Between a sprayer's fan and its ring-shaped air outlet, six of these take the swirl out of the air and tie the outlet's two walls together. All sizes are from the fan's axis and from the front wall. The rear wall's face is 226 mm back and has a bore of 455 mm radius. A sheet cone narrows from radius 395 at the front wall to 145 at 190 back. Behind it a tube of radius 136.5 shows as far as 215, where an end ring of radius 140.5 begins. Guard hoops are welded round the outside at radius 535. The rotor's torque, up to 230 N·m, acts on the set. 150 are made a year.

Air with swirl pushes sideways on each vane with about 230 / 6 / 0.3 m = 130 N, so thin sheet is enough. I use 3 mm S235, laser-cut flat and set radially; thicker sheet would only block the outlet.

The front edge is welded to the front wall from radius 407 to 535, and the rear edge meets the rear wall from 455 to 535. These two seams do most of the work. Only 9 mm of the inner edge touches the tube, between the cone and the end ring, which the vane passes on a slant.

The long inner edge follows the cone 3 to 6 mm away, so the spun cone can vary without holding the vane off its seats. The outer edge is straight at 535 mm, where the hoops lie on all but the lowest vane.

CAD program (FreeCAD, mm):

```python
"""Vane. x is the radius and y runs from the deflector; its inner edge follows the cone."""

import FreeCAD as App
import Part
from FreeCAD import Vector

DEFLECTOR_Y = 3830
DEFLECTOR_T = 6
RING_Y = 4070
RING_FLANGE_T = 4
SCREEN_T = 4
VANE_T = 3
VANE_R = 535
NACELLE_D = 273
BULKHEAD_T = 15
CONE_R = 395
CONE_H = 190

DEFLECTOR_BACK = DEFLECTOR_Y + DEFLECTOR_T
SCREEN_Y = RING_Y - SCREEN_T
OUTLET_W = SCREEN_Y - RING_FLANGE_T - DEFLECTOR_BACK
NACELLE_L = SCREEN_Y - BULKHEAD_T - DEFLECTOR_BACK

points = [(CONE_R + 12, 0), (VANE_R, 0), (VANE_R, OUTLET_W), (NACELLE_D / 2 + 14, OUTLET_W), (NACELLE_D / 2, NACELLE_L - 6),
          (NACELLE_D / 2, CONE_H + 10), (NACELLE_D / 2 + 16, CONE_H)]
outline = Part.makePolygon([Vector(x, y, -VANE_T / 2) for x, y in [*points, points[0]]])
vane = Part.Face(outline).extrude(Vector(0, 0, VANE_T))

result = vane
Part.show(result)
```
